The bonnet clamps a bellows ring onto a valve body, carries the drive screw, and mounts the valve in a panel. Heights are from its foot face.

The ring under it is 18.9 mm across, with a 14.4 mm collar rising 10.5 mm. A union nut pulls down with 14 to 27 kN. Its 3.5 mm shoulder has a 19.2 mm hole, its bore is 21.9 mm and its top is at 6.5 mm. A panel up to 8 mm thick rests there under a 3/4-20 nut.

The drive screw's 13 mm cup rises to 18.0 mm. From there a cone, 30° from square to the axis, runs in to a 3/8-24 UNF thread and must meet a stop. The thread reaches 35 mm and pushes up with 2,400 N. The handwheel comes down to 40 mm. The air is damp. Volume: 5,000 a year.

Everything here is round and the air is damp, so the bonnet is turned from 316 bar. Stop cone and drive thread are cut in one chucking, so the screw's cup meets its stop squarely.

The foot flange is 21.7 mm across and 3 mm thick. It bends, because the nut bears outside the ring. Its limit is estimated at 28 kN, close to the 27 kN worst case, so metal at the flange's root matters. So the panel thread has no relief groove and runs out inside the union nut.

The foot bore is 14.5 mm and 11 mm deep, which leaves 0.5 mm above the ring's collar. Above it a 13.5 mm bore clears the cup. The drive thread then runs 16 mm, so the screw keeps about 14 mm engaged at both ends of travel.

The panel thread's full form ends at 20.2 mm. After an 8 mm panel, that leaves 5.7 mm for the nut.

CAD program (CadQuery, mm):

```python
"""Bonnet."""

from math import radians, tan
import cadquery as cq

INCH = 25.4
PANEL_D = 19.05
DRIVE_D, DRIVE_P = 9.53, INCH / 24  # 3/8-24 UNF
TURNS = 1.5  # from open to shut
STROKE = TURNS * DRIVE_P
SLOPE = tan(radians(30))  # of the stop cone, from square to the axis
CONE = 118  # of the valve's seat and tip, from which the drive screw's height follows
POINT = 1 / tan(radians(CONE / 2))
BREAK = 0.3  # broken edges
NECK_TOP = 30.8
RECESS_DEPTH = 2
SEAT_APEX = 10.4
GASKET_T = 0.5
RING_T = 2
RING_H = 12.5
COLLAR_D = 14.4
GASKET_Z = NECK_TOP - RECESS_DEPTH
RING_Z = GASKET_Z + GASKET_T
BONNET_Z = RING_Z + RING_T
BONNET_D, BONNET_H, BONNET_R, BONNET_MOUTH, PANEL_THREAD_TOP = 16.5, 35.5, 1.5, 10.5, 21.5
FLANGE_D, FLANGE_T = 21.7, 3
FOOT_BORE, FOOT_DEPTH, BONNET_BORE = COLLAR_D + 0.1, RING_H - RING_T + 0.5, 13.5
TIP_NOSE = 3
TIP_PROUD = 2.4
HOLDER_H = 4.8
TIP_Z = SEAT_APEX + TIP_NOSE / 2 * POINT + STROKE
HOLDER_Z = TIP_Z + TIP_PROUD
STEM_L = 28.6
STEM_HEAD_T = 1.4
PIN_D = 2
PIN_PLAY = 0.3
STEM_Z = HOLDER_Z + HOLDER_H
GROOVE_TOP = STEM_L - STEM_HEAD_T
PIN_Z = STEM_Z + GROOVE_TOP - PIN_PLAY - PIN_D / 2
CUP_D = 13
CUP_H = 5.3
CUP_PIN_Z = 2
ACTUATOR_Z = PIN_Z - CUP_PIN_Z
BACK_SEAT = ACTUATOR_Z + CUP_H - (BONNET_BORE - CUP_D) / 2 * SLOPE - BONNET_Z


def half(*steps):
    """Half section of a round piece, from (diameter, height) corners."""
    return cq.Workplane("XZ").polyline([(d / 2, z) for d, z in steps]).close()


thread_top = PANEL_THREAD_TOP - (PANEL_D - BONNET_D) / 2
bonnet = (
    half((FOOT_BORE, 0), (FLANGE_D, 0), (FLANGE_D, FLANGE_T), (PANEL_D, FLANGE_T),
         (PANEL_D, thread_top), (BONNET_D, PANEL_THREAD_TOP), (BONNET_D, BONNET_H), (BONNET_MOUTH, BONNET_H),
         (DRIVE_D, BONNET_H - (BONNET_MOUTH - DRIVE_D) / 2), (DRIVE_D, BACK_SEAT + (BONNET_BORE - DRIVE_D) / 2 * SLOPE),
         (BONNET_BORE, BACK_SEAT), (BONNET_BORE, FOOT_DEPTH), (FOOT_BORE, FOOT_DEPTH))
    .revolve(360, (0, 0, 0), (0, 1, 0))
    .faces(">Z").edges(cq.selectors.RadiusNthSelector(-1)).fillet(BONNET_R)
    .faces("<Z").edges(cq.selectors.RadiusNthSelector(0)).chamfer(BREAK)
)

result = bonnet
```
